Design the rear half of a mains meter's case, which hangs on a 35 mm rail with 1 mm lips; 100,000 a year, indoors, V-0. From the centre of its back (x right, y up, z forward), the rail's front face lies at z 3.6, a 54 × 80 mm front half with 1.3 mm walls meets it at z 19.3 and offers side windows, 4.5 × 2.5 mm, centred on y ±23.5, z 24.05, a 47.6 × 72.4 mm board has its back at z 8.4 and takes 2.2 × 6.5 mm tapping screws at x 20.5, y 31 and at x −20.5, y −21, and a 12.4 mm sleeve, 78.4 mm long, lies along y at x 10, z 19.3, with an 11 mm passage to keep open. A sliding latch 23.6 mm wide holds the lower lip: it spans y −30.8 to −17.6 and moves 2 mm down, its runners reach x ±13.6 at z 1.9 to 3.5, its two catches, 2 mm wide at x ±8.2, rise to z 4.2 at y −23.5 to −21.7, its 8.6 mm tail leaves at the bottom, its spring arms press on points near x ±5.3, y −24, and the case may be pulled forward with 50 N.

The rail, the latch and the snaps all need undercuts, so I mould the base in PC-ABS V0 and place openings where the tool must reach the hooks and the latch's lips. The snaps' barbs and the tunnels' mouths in the end walls have no such openings: the tool needs slides at the left and right for the barbs, and at the top and bottom for the tunnels. It parts at z 19.3, the sleeve's axis, which leaves open half-round seats.

The rail recess is 35.4 mm wide. Two hooks, 6.5 mm wide, reach 2 mm behind the upper lip, and the core forms their undersides through windows in the floor. If they took the whole 50 N, the root of each would see 25 × 2 / (6.5 × 2.1² / 6) = 10.5 MPa. Ribs of 0.3 mm cut the slot from 1.5 to 1.2 mm, so a 1 mm lip has little play.

The latch pocket is 24.6 mm wide, with lips under the runners, 1.8 mm pegs for the arms and steps that end the 2 mm travel.

Four side tabs carry barbs that catch by 0.6 mm. The board rests on side ledges, on tunnels at both ends and on two screw bosses with 1.75 mm pilot holes.

The model, in FreeCAD:

```python
"""Base."""

import FreeCAD as App
import Part
from FreeCAD import Vector
from math import cos, radians, sin, sqrt, tan

WIDTH, HEIGHT, DEPTH = 54, 80, 64
SEAM = 19.3
WALL, RIB, PLAY = 1.3, 1.0, 0.1
CORNER, EDGE = 0.6, 0.3
DRAFT, SHUT_OFF = 0.5, 4
SLOPE = tan(radians(DRAFT))
CHANNEL, FLOOR, RAIL_SLOT, REACH = 35.4, 3.6, 1.5, 2
TIP_LAND = 0.6
HOOK_X, HOOK_W = 20.2, 6.5
PAD_X, PAD_Y, PAD_L, PAD_W, PAD_H = 13, 14.6, 6, 1.4, 0.3
PAD_RAMP = 25  # the rail slides up this flank as the meter is hooked on
RELIEF_Y, RELIEF_ANGLE = 32, 6.5
SLOT_X, SLOT_Y, SLOT_L, SLOT_W, SLOT_TOP = 11, 37.5, 9.3, 2.5, 7
FLOOR_HOLE_Y, FLOOR_HOLE_D = -19.4, 3.5
POCKET_W, POCKET_END, NECK_W = 24.6, -33.1, 9.2
LIP_W, LIP_T, LIP_L, POCKET_ROOF = 1.5, 1.7, 12.5, 5.2
TRAVEL = 2
STOP_Z = 0.9
LATCH_END = -30.8
TONGUE_X, TONGUE_W, TONGUE_END = 8.2, 2, -21.7
CATCH_L = 1.8
CATCH_H = 0.6
ARM_FROM = -32
ARM_X, ARM_R, ARM_START, ARM_STOP = 2, 12, -5, 50
ARM_ROOT = 1.55
ARM_END = 0.7
PEG_D, PEG_TOP, PEG_AT = 1.8, 2.1, 38.5
PRELOAD = 0.35  # the pegs bend the arms this far at rest; on_arm gives the arms unbent, as moulded
SNAP_Y, SNAP_W, SNAP_Z, SNAP_H = 23.5, 4.5, 22.8, 2.5
BARB, BARB_Z, TAB_T = 0.6, SNAP_Z + 2 * PLAY, 1.3
RIB_OUT, SADDLE_PITCH, LOCATOR_PITCH, LOCATOR_H, LEDGE_PITCH, LEDGE_L = 2, 7, 22, 2, 24, 4
CABLE_X, CABLE_D = 10, 11
SLEEVE_D = 12.4
SLEEVE_L = 78.4
SLEEVE_END_PLAY = 0.4
POWER_Z = 8.4
POWER_SCREWS = [(20.5, 31), (-20.5, -21)]
BOSS_D = 4.6
PILOT_D = 1.75
PILOT_L = 6.6


def on_arm(angle, flank, out=0):
    """A point by the tapered spring arm's outer (1) or inner (-1) flank, where the arm has turned by the angle."""
    thick = ARM_ROOT + (ARM_END - ARM_ROOT) * (angle - ARM_START) / (ARM_STOP - ARM_START)
    start, a, r = radians(ARM_START), radians(angle), ARM_R - flank * thick / 2 - out
    return ARM_X + ARM_R * cos(start) - r * cos(a), ARM_FROM - ARM_R * sin(start) + r * sin(a)


PEG_X, PEG_Y = on_arm(PEG_AT, 1, PEG_D / 2 - PRELOAD)


def grid(pitch_x, pitch_y, x=0):
    """Four places round (x, 0)."""
    return [(x + i * pitch_x / 2, j * pitch_y / 2) for i in (-1, 1) for j in (-1, 1)]


def block(x, y, z, length, width, height, taper=DRAFT):
    """A block that stands on the centre of its foot; its sides lean inwards by the taper."""
    lean = height * tan(radians(taper))
    a, b = length / 2, width / 2
    wedge = Part.makeWedge(-a, 0, -b, -b + lean, -a + lean, a, height, b, b - lean, a - lean)
    wedge.rotate(Vector(0, 0, 0), Vector(1, 0, 0), 90)
    wedge.translate(Vector(x, y, z))
    return wedge


def across(points, x, width):
    """A profile of (y, z) points, extruded along X to both sides of x."""
    wire = Part.makePolygon([Vector(x - width / 2, y, z) for y, z in points + points[:1]])
    return Part.Face(wire).extrude(Vector(width, 0, 0))


def outline(corners, z):
    """A closed wire with rounded right-angled corners, each given as (x, y, radius)."""
    arcs = []
    for i, (x, y, r) in enumerate(corners):
        before, after = corners[i - 1], corners[(i + 1) % len(corners)]
        corner = Vector(x, y, z)
        back = (Vector(before[0], before[1], z) - corner).normalize()
        on = (Vector(after[0], after[1], z) - corner).normalize()
        middle = corner + (back + on) * (r * (1 - 1 / sqrt(2)))
        arcs.append((corner + back * r, middle, corner + on * r))
    edges = []
    for i, (first, middle, last) in enumerate(arcs):
        edges.append(Part.Arc(first, middle, last).toShape())
        edges.append(Part.LineSegment(last, arcs[(i + 1) % len(arcs)][0]).toShape())
    return Part.Wire(edges)


def base_outline(inset, radius, z):
    x, y = WIDTH / 2 - inset, HEIGHT / 2 - inset
    return outline([(x, y, radius), (-x, y, radius), (-x, -y, radius), (x, -y, radius)], z)


def pocket_outline(grow, z):
    x, neck = POCKET_W / 2 + grow, NECK_W / 2 + grow
    end, out = POCKET_END - grow, -HEIGHT / 2 - 10 - grow
    convex, concave = 0.4 + grow, 0.4 - grow
    return outline([(x, grow, convex), (-x, grow, convex), (-x, end, convex), (-neck, end, concave),
                    (-neck, out, convex), (neck, out, convex), (neck, end, concave), (x, end, convex)], z)


def base_form(inset=0):
    """The base as a solid; with an inset, the room inside its walls."""
    end, edge = HEIGHT / 2 + 1, CHANNEL / 2
    mouth = edge + 2 * SLOPE * FLOOR
    lean = SEAM * SLOPE
    form = Part.makeLoft([base_outline(inset, CORNER, SEAM), base_outline(inset + lean, CORNER - lean, 0)], True, True)
    points = [(-end, 0), (-mouth, 0), (-edge, FLOOR), (edge, FLOOR), (mouth, 0), (RELIEF_Y, 0),
              (end, (end - RELIEF_Y) * tan(radians(RELIEF_ANGLE))), (end, DEPTH), (-end, DEPTH)]
    profile = Part.Face(Part.makePolygon([Vector(-WIDTH, y, z) for y, z in points + points[:1]]))
    if inset:
        profile = profile.makeOffset2D(-inset, 2)
    return form.common(profile.extrude(Vector(2 * WIDTH, 0, 0))).removeSplitter()


def floor_windows():
    """The openings under the rail hooks and under the latch's guide lips."""
    windows = []
    for side in (-1, 1):
        windows.append(block(side * HOOK_X, (CHANNEL - REACH) / 2, FLOOR - RAIL_SLOT,
                             HOOK_W + PLAY, REACH + PLAY, RAIL_SLOT + WALL, -SHUT_OFF))
        windows.append(block(side * (POCKET_W + LIP_W - PLAY) / 2, -(CHANNEL + LIP_L) / 2, LIP_T,
                             LIP_W, LIP_L, POCKET_ROOF - LIP_T, -SHUT_OFF))
    return windows


def cable_way():
    """The cable hole, with the sleeve's seat behind it."""
    seat = SLEEVE_L + SLEEVE_END_PLAY
    hole = Part.makeCylinder(CABLE_D / 2, 2 * HEIGHT, Vector(CABLE_X, -HEIGHT, SEAM), Vector(0, 1, 0))
    return hole.fuse(Part.makeCylinder(SLEEVE_D / 2 + PLAY, seat, Vector(CABLE_X, -seat / 2, SEAM), Vector(0, 1, 0)))


inner_x, inner_y = WIDTH / 2 - WALL, HEIGHT / 2 - WALL
base = base_form()
base = base.makeFillet(EDGE, [e for e in base.Edges if e.BoundBox.ZMax < 1])
base = base.cut(base_form(WALL))

# wall round the latch's pocket
pocket_l, neck_l = RIB - POCKET_END - CHANNEL / 2, inner_y - CHANNEL / 2
base = base.fuse([
    block(0, -(CHANNEL + pocket_l) / 2, WALL, POCKET_W + 2 * (LIP_W + WALL), pocket_l, POCKET_ROOF - WALL, 1),
    block(0, -(CHANNEL + neck_l) / 2, WALL, NECK_W + 2 * WALL, neck_l, POCKET_ROOF - WALL, 1),
]).removeSplitter()

# four slots in the back; tunnels lead from them to the ends and carry the power board
slots = grid(2 * SLOT_X, 2 * SLOT_Y)
base = base.fuse([block(x, y, WALL, SLOT_L + 2 * RIB, SLOT_W + 2 * RIB, POWER_Z - WALL) for x, y in slots]).removeSplitter()
base = base.cut([block(x, y, 0, SLOT_L, SLOT_W, SLOT_TOP) for x, y in slots])
tunnel_w, tunnel_l = SLOT_L - 2 * PLAY, HEIGHT - 2 * SLOT_Y - SLOT_W / 2
base = base.cut([Part.makeBox(tunnel_w, tunnel_l, SLOT_W, Vector(x - tunnel_w / 2, y - tunnel_l / 2, SLOT_TOP - SLOT_W))
                 for x, y in grid(2 * SLOT_X, HEIGHT)]).removeSplitter()

# fixed hooks, and the pads that lessen the rail's play
under, tip = FLOOR - RAIL_SLOT, CHANNEL / 2 - REACH
hook = [(tip, under), (tip, under - TIP_LAND), (CHANNEL / 2, 0), (CHANNEL / 2 + 1, 0), (CHANNEL / 2 + 1, under)]
base = base.fuse([across(hook, x, HOOK_W) for x in (HOOK_X, -HOOK_X)]).removeSplitter()
base = base.cut(floor_windows()).removeSplitter()
low, high = PAD_Y - PAD_W / 2, PAD_Y + PAD_W / 2
pad = [(low, FLOOR), (low + PAD_H / tan(radians(PAD_RAMP)), FLOOR - PAD_H), (high - PAD_H / 2, FLOOR - PAD_H), (high, FLOOR)]
base = base.fuse([across(pad, x, PAD_L) for x in (PAD_X, -PAD_X)]).removeSplitter()

# snap tabs, ribs that locate the cover, saddles for the sleeve, ledges and bosses for the board
tabs = [block(x, y, WALL, TAB_T + 0.3, SNAP_W, SNAP_Z + SNAP_H - 2 * PLAY - WALL)
        for x, y in grid(2 * inner_x - TAB_T, 2 * SNAP_Y)]
locators = [block(x, y, WALL, RIB + 0.3, RIB_OUT + 0.5, SEAM + LOCATOR_H - WALL)
            for x, y in grid(LOCATOR_PITCH, 2 * inner_y - RIB_OUT, CABLE_X)]
saddles = [block(x, y, POWER_Z, RIB + 0.1, RIB_OUT + 0.4, SEAM - POWER_Z)
           for x, y in grid(SADDLE_PITCH, 2 * inner_y - RIB_OUT, CABLE_X)]
ledges = [block(x, y, FLOOR + WALL, LEDGE_L, RIB, POWER_Z - FLOOR - WALL)
          for x, y in grid(2 * inner_x - LEDGE_L, LEDGE_PITCH)]
boss_r, boss_h = BOSS_D / 2 + PLAY, POWER_Z - WALL
bosses = [Part.makeCone(boss_r, boss_r - boss_h * SLOPE, boss_h, Vector(x, y, WALL)) for x, y in POWER_SCREWS]
base = base.fuse(tabs + locators + saddles + ledges + bosses).removeSplitter()
base = base.cut([Part.makeCylinder(PILOT_D / 2, PILOT_L, Vector(x, y, POWER_Z - PILOT_L)) for x, y in POWER_SCREWS])
rim = Part.makeBox(WIDTH, HEIGHT, 10, Vector(-WIDTH / 2, -HEIGHT / 2, SEAM))
base = base.cut(rim.cut(block(0, 0, SEAM, 2 * (inner_x - PLAY), 2 * (inner_y - PLAY), 10))).removeSplitter()
root, top = inner_x - 2 * PLAY, SNAP_Z + SNAP_H - 2 * PLAY
barb = [(root, BARB_Z), (inner_x + BARB, BARB_Z), (inner_x + BARB, BARB_Z + TIP_LAND), (root, top), (root, BARB_Z)]
barb_w = SNAP_W - 0.6
barbs = []
for side, y in grid(2, 2 * SNAP_Y):
    wire = Part.makePolygon([Vector(side * x, y - barb_w / 2, z) for x, z in barb])
    barbs.append(Part.Face(wire).extrude(Vector(0, barb_w, 0)))
base = base.fuse(barbs).removeSplitter()
base = base.cut(cable_way()).removeSplitter()

# pocket for the latch, with the steps that stop its pull, the pegs that its arms ride on and the recesses for its catches
pocket = Part.makeLoft([pocket_outline(0, FLOOR), pocket_outline(FLOOR * SLOPE, 0)], True, True)
base = base.cut(pocket).removeSplitter()
stops, pegs, recesses = [], [], []
for side in (-1, 1):
    stops.append(Part.makeBox(3, RIB / 2, FLOOR - STOP_Z,
                              Vector(side * (NECK_W + 4) / 2 - 1.5, LATCH_END - TRAVEL - RIB / 2, STOP_Z)))
    pegs.append(Part.makeCylinder(PEG_D / 2, FLOOR - PEG_TOP, Vector(side * PEG_X, PEG_Y, PEG_TOP)))
    recesses.append(Part.makeBox(TONGUE_W + 0.8, CATCH_L + TRAVEL, CATCH_H + PLAY,
                                 Vector(side * TONGUE_X - (TONGUE_W + 0.8) / 2, TONGUE_END - CATCH_L - TRAVEL, FLOOR)))
base = base.fuse(stops + pegs).removeSplitter()
floor_hole = Part.makeCylinder(FLOOR_HOLE_D / 2, POCKET_ROOF - FLOOR, Vector(0, FLOOR_HOLE_Y, FLOOR))
base = base.cut(recesses + [floor_hole]).removeSplitter()

result = base
Part.show(result)
```
